Behind the chest opening of a sparking toy robot, 33 × 21 mm with 3 mm corners, a see-through guard has to let the sparks be seen, tint them red and keep fingers out. All places are from the opening's centre: the tin plate's back is hollow to 2.6 mm beyond the opening's edge, then flat to 22 mm each side and 16.3 mm up, and a bump 6.5 mm wide and 0.4 mm high stands on it from 14.3 to 22.4 mm below. The motor frame leaves a gap of 0.4 mm behind the plate and touches the guard from 11 to 16 mm below and at 11 mm above; sparks strike it from inside, and 200,000 are used a year.

This is a flat pane held by what lies before and behind it. Clear red PET sheet of 0.4 mm fills the gap, is tough, and needs only a steel-rule die.

Its outline has to land on flat metal. The hollow round the opening is 38.2 mm wide, and the plate is flat over 44 mm, so the pane is 41 mm wide. Upward it ends at 16 mm, just inside the flat. Downward it runs to 19 mm, so that the frame presses on it well inside its edge.

There it would ride on the bump. A notch 6.7 mm wide, open at the bottom edge and reaching up to 14 mm below the centre, lets the pane sit astride it. The notch also places the pane sideways while the plate is fitted, so no glue or extra locating feature is needed. The outer corners have a 2 mm radius.

CAD program (CadQuery, mm):

```python
"""Window. Lies between the chest plate and the frame, astride the dimple that stands as a bump on the plate's back.
y points up, and the centre of the chest opening is at x = 0, y = 114"""

import cadquery as cq

PANE_W, PANE_Z, PANE_T = 41, (95, 130), 0.4
DIMPLE_W = 5.5
DIMPLE_L = 6.2
DIMPLE_H = 0.4
SHELF_Z = 98

notch = (
    cq.Workplane("XY", origin=(0, SHELF_Z + 2 - DIMPLE_L, 0))
    .rect(DIMPLE_W + 3 * DIMPLE_H, 2 * DIMPLE_L)
    .extrude(PANE_T)
    .edges("|Z")
    .fillet(0.8)
)

pane = (
    cq.Workplane("XY", origin=(0, sum(PANE_Z) / 2, 0))
    .rect(PANE_W, PANE_Z[1] - PANE_Z[0])
    .extrude(PANE_T)
    .edges("|Z")
    .fillet(2)
    .cut(notch)
)

result = pane
```
